Your part guides a battery tray into its case from behind; the same piece serves left and right. Measure from the case's centreline, its inner floor and its rear edge.

The tray is 262 mm wide, flat underneath, 2.66 mm thick, and carries a 6.5 kg pack. It must slide by hand, lie at least 4 mm above the floor, clear of any water, and not wander sideways while driving. The doorway's sill will be cut level with your running face. A cross stop stands 220 mm ahead of the rear edge.

The floor is 2.66 mm steel sheet, 320 mm wide between the side walls, and stones strike it from below; it would welcome some stiffness. Leads run along the walls, so stay within 145 mm of the centreline. Quantity: 400 a year.

The tray needs a face to run on and a fence at its edge, and an angle section has both. I saw it from 25.4 × 25.4 × 6.35 mm S235 angle, 220 mm long, so it reaches from the rear edge to the stop. Apart from a groove along its root, nothing else is machined.

One leg lies on the floor, pointing inward. Its thickness lifts the tray 6.35 mm, over the 4 mm asked. The other leg stands outside the tray's edge and rises 19 mm above the running face, well over the tray's 2.66 mm. I set the two fences 263 mm apart, which leaves 0.5 mm a side: loose enough to slide after coating, close enough to guide.

Rolled angle of this size has a root radius of about 3.2 mm, and the tray's square edges, 0.5 mm from the fences, would ride up on it by about 1.5 mm and wedge. So I mill a groove along the whole root, flush with the fence, 4 mm wide and 0.5 mm deep in the running face. It takes the whole radius away and leaves the tray 15 mm of face to run on at each side.

The outer faces then lie 137.9 mm from the centreline, inside the limit. Welded down, the angle also acts as a rib along the thin floor. Turned end for end, the same piece fits the other side.

CAD program (build123d, mm):

```python
"""Battery rail. Stiffens the floor, holds the tray clear of it and guides the tray's edge.

Drawn as the left rail: X runs rearward from the middle of its length, Y inward from its outer face, Z up from the case's inner floor.
"""

from build123d import *

ANGLE, ANGLE_T, ANGLE_L = 25.4, 6.35, 220  # the tray's rails
RELIEF_W, RELIEF_DEPTH = 4, 0.5  # milled along the root, to clear the rolled radius of about 3.2 from the tray's edge


def outline(corners, plane=Plane.XY):
    """A closed outline through (u, v) or (u, v, corner radius)."""
    with BuildSketch(plane) as sketch:
        Polygon(*[c[:2] for c in corners], align=None)
        for corner in (c for c in corners if len(c) > 2):
            fillet(sketch.vertices().sort_by_distance((*corner[:2], 0))[0], corner[2])
    return sketch.sketch


with BuildPart() as rail:
    relief = [(ANGLE_T + RELIEF_W, ANGLE_T), (ANGLE_T + RELIEF_W, ANGLE_T - RELIEF_DEPTH), (ANGLE_T, ANGLE_T - RELIEF_DEPTH)]
    extrude(outline([(0, 0), (ANGLE, 0), (ANGLE, ANGLE_T), *relief, (ANGLE_T, ANGLE), (0, ANGLE)], Plane.YZ), ANGLE_L / 2, both=True)

result = rail.part
```
